Up to five loose wires pass through a robot joint inside this part, which also carries the output's angle to a sensor at the back; 2,000 are needed a year. From the output flange's front face it is held in a 12.5 bore, 9.5 long; a rubber lip for a 12 mm shaft runs on it between 26.5 and 29.5; a motor shaft of 13 bore surrounds it from 29.5 to 72; a code ring of 12 bore is clamped by a set screw between 73 and 76.5; and a 12 x 18 x 4 bearing steadies it from 77 to 81. It turns at 30 rpm while lip and motor shaft turn round it at 3000 rpm in gear grease, and the wires twist by a full turn each way.

The lip slides at π × 0.012 × 50 = 1.9 m/s, which would wear a groove in soft steel or aluminium. I turn the tube from C45, then harden and grind it.

The bore is 10, for the wires, and the shank 11.988, so the wall is 1 mm and the motor shaft is 0.5 away all round. The shank slides into its rear bearing.

At the front the seat is 12.545 and presses into the flange with 0.045, so the tube turns with the output without a key. A collar 14.5 across and 1.5 thick stops it at the flange's face. Since the seat is thicker than the shank, the tube goes in from the front and its ground surface isn't dragged through the press fit. Both ends of the bore are chamfered, 0.8 at the front, where the wires bend away.

CAD program (FreeCAD, mm):

```python
"""Small cable tube."""

import math
import FreeCAD as App
import Part
from FreeCAD import Vector

BEARING_FIT = 0.012
BEARINGS = {"6705": (25, 27.4, 32, 4), "6701": (12, 13.9, 18, 4)}  # bore, inner ring, outside, width

LIP = 1.5
PLATE_RIM = 3
RUNNING_GAP = 0.5
CUP_BOSS_T = 3.5
TUBE_BORE, TUBE_D, TUBE_SEAT, TUBE_COLLAR, TUBE_PRESS = 10, 12, 12.5, 14.5, 0.045
STEADY_BEARING = "6701"  # of the cable tube
STEADY = BEARINGS[STEADY_BEARING]
BRAKE_GAP = 2.5
TRACK_T = 2
RING_HUB = (26, 3.5)

cup = (36, 23.5, 23)  # diameter, length, boss
stator = (50, 30, 8, 4)  # outside, bore, stack, end turns
front = BEARINGS["6705"]
brake = (44, 11, 0.3)  # outside, length, N m

# Z runs from the output edge of the silver band back to the driver board.
z_cup = 6
z_hub = z_cup + CUP_BOSS_T
z_gear = z_cup + cup[1]
z_wall = z_gear + LIP + front[3]
z_stack = z_wall + 0.5 + stator[3]
z_plate = z_stack + stator[2] + stator[3] + 1
z_brake = z_plate + LIP + PLATE_RIM
z_encoder = z_brake + brake[1] + BRAKE_GAP
z_output_ring = z_encoder + TRACK_T + RUNNING_GAP
z_steady = z_output_ring + RING_HUB[1] + RUNNING_GAP


def broken(profile):
    """A closed profile of (diameter, z) or (diameter, z, chamfer), with its chamfers drawn out."""
    points = []
    for k, (d, z, *edge) in enumerate(profile):
        for other in (profile[k - 1], profile[(k + 1) % len(profile)]) if edge else ():
            share = edge[0] / math.hypot((other[0] - d) / 2, other[1] - z)
            points.append((d + (other[0] - d) * share, z + (other[1] - z) * share))
        points += [] if edge else [(d, z)]
    return points


def half_section(profile):
    points = [Vector(d / 2, 0, z) for d, z in broken(profile)]
    return Part.Face(Part.makePolygon(points + points[:1]))


def tube_profile(stock=0):
    """stock: what is left on the diameters for grinding."""
    seat, shank, end = TUBE_SEAT + TUBE_PRESS + stock, TUBE_D - BEARING_FIT + stock, z_steady + STEADY[3]
    return [(TUBE_BORE, -LIP, 0.8), (TUBE_COLLAR, -LIP), (TUBE_COLLAR, 0), (seat, 0), (seat, z_hub), (shank, z_hub + 1),
            (shank, end - 1), (shank - 0.6, end), (TUBE_BORE, end, 0.2)]


result = half_section(tube_profile()).revolve(Vector(0, 0, 0), Vector(0, 0, 1), 360)
Part.show(result)
```
